- First reduction in a robot's wheel drive, 3.57 to 1, from a 14-tooth pinion at 40.64 mm centres (module 1.25, 20 degrees, shift 0.5).
- Worst case: two stalled motors, 544 N at the teeth, 17.3 N m on the shaft.
- Shaft: hexagon 9.54 mm across flats, 10.8 across corners. The gear has 10 mm along it, between a bearing and a shoulder.
- The bearing's inner ring is 13.4 mm across; the outer ring must not be touched.
- Opposite the pinion, also 40.64 mm away, a 15.4 mm shaft may pass the gear's rim.
- Half of them are put in by hand through a 66.7 x 22.6 mm window with 6.35 mm corner radii.
- Greased, some dust; 800 a year.

With 14 teeth in the pinion the ratio gives 50 here. A shift of 0.04 fills the centres, and the tips reach 65.1 mm across. That passes the 66.7 mm window, and it clears the neighbouring shaft by 40.64 - 32.55 - 7.7 = 0.4 mm. A larger gear would soon fail on both counts.

Even with its rounded corners the window is still 16 mm wide at the gear's rim, so the 10 mm length goes through. The face takes 9.5 mm of that length; a boss 0.5 mm high and 13 mm across completes it and bears on the inner ring only.

Torque goes through a broached hexagon, 9.65 mm across flats, so there is no key to hold while the shaft is turned into the gear. Chamfers of 0.8 mm lead the shaft's corners in. The gear is a plain disc of 16MnCr5, turned, hobbed and case-hardened, with no web to machine.

The part in CadQuery (millimetres):

```python
"""Cluster gear."""

import math
import cadquery as cq

GEAR = 50  # teeth
MODULE, PRESSURE_ANGLE, SHIFT = 1.25, 20, 0.04  # a standard metric hob, shifted to fill the inch centres
TOOTH_THINNING = 0.08
ROOT_R = 0.4
FACE, TOOTH_LEAD_IN = 9.5, 0.6
BOSS_D, BOSS_H = 13, 0.5  # bears on a bearing's inner ring
SMALL_HEX_BORE = 9.65
HEX_CORNER_R = 0.6
HEX_LEAD_IN = 0.8  # a bore's chamfer reaches past the corners of its shaft
TIP_D = MODULE * (GEAR + 2 + 2 * SHIFT)


def polar(radius, radians):
    return radius * math.cos(radians), radius * math.sin(radians)


def tooth_gap(teeth, face):
    """The gap that the hob leaves on +x: root fillets and involute flanks."""
    angle, pitch_r = math.radians(PRESSURE_ANGLE), MODULE * teeth / 2
    base_r, half_gap = pitch_r * math.cos(angle), MODULE * (math.pi / 4 - SHIFT * math.tan(angle)) + TOOTH_THINNING / 2
    depth = MODULE * (1.25 - SHIFT) - ROOT_R
    corner = half_gap - depth * math.tan(angle) - ROOT_R / math.cos(angle)

    def involute(radius):
        roll = math.acos(min(base_r / radius, 1))
        return half_gap / pitch_r + math.tan(roll) - roll - math.tan(angle) + angle

    root = []
    for k in range(13):
        along = depth / math.tan(angle) * (k / 12) ** 1.5
        grow = 1 + ROOT_R / math.hypot(along, depth)
        x, y = along * grow, pitch_r - depth * grow
        root.append((math.hypot(x, y), math.atan2(x, y) - (along - corner) / pitch_r))
    first, last = root[-1][0], TIP_D / 2 + 0.3
    flank = [root[-1]] + [(r, involute(r)) for r in (first + (last - first) * k / 6 for k in range(1, 7))]

    left_root, left_flank = ([polar(r, a) for r, a in curve] for curve in (root, flank))
    right_root, right_flank = ([polar(r, -a) for r, a in reversed(curve)] for curve in (root, flank))
    return (
        cq.Workplane("XY")
        .moveTo(*left_root[0])
        .spline(left_root[1:], includeCurrent=True)
        .spline(left_flank[1:], includeCurrent=True)
        .lineTo(*right_flank[0])
        .spline(right_flank[1:], includeCurrent=True)
        .spline(right_root[1:], includeCurrent=True)
        .close()
        .extrude(face)
    )


def gear_outline(face, bore, boss_d, boss_h):
    """A gear blank's half section: the teeth stand on z = 0, the boss above them."""
    a, b, top, mouth, e = bore / 2, TIP_D / 2, face + boss_h, HEX_LEAD_IN, TOOTH_LEAD_IN
    return [
        (a - mouth, 2 * mouth),  # the mouths run on into the stock that the hexagon removes
        (a + mouth, 0),
        (b - e, 0),
        (b, e),
        (b, face - e),
        (b - e, face),
        (boss_d / 2, face),
        (boss_d / 2, top),
        (a + mouth, top),
        (a - mouth, top - 2 * mouth),
    ]


blank = (
    cq.Workplane("XZ")
    .polyline(gear_outline(FACE, SMALL_HEX_BORE, BOSS_D, BOSS_H))
    .close()
    .revolve(360, (0, 0, 0), (0, 1, 0))
)

# All the gaps of a gear that has a tooth on +x
gap = tooth_gap(GEAR, FACE).val()
gaps = (
    cq.Workplane("XY")
    .polarArray(0, 180 / GEAR, 360, GEAR)
    .eachpoint(lambda loc: gap.moved(loc))
)

hex_bore = (
    cq.Workplane("XY")
    .polygon(6, SMALL_HEX_BORE / math.cos(math.pi / 6))
    .extrude(FACE + BOSS_H)
    .edges("|Z")
    .fillet(HEX_CORNER_R)
)

result = blank.cut(gaps).cut(hex_bore)
```
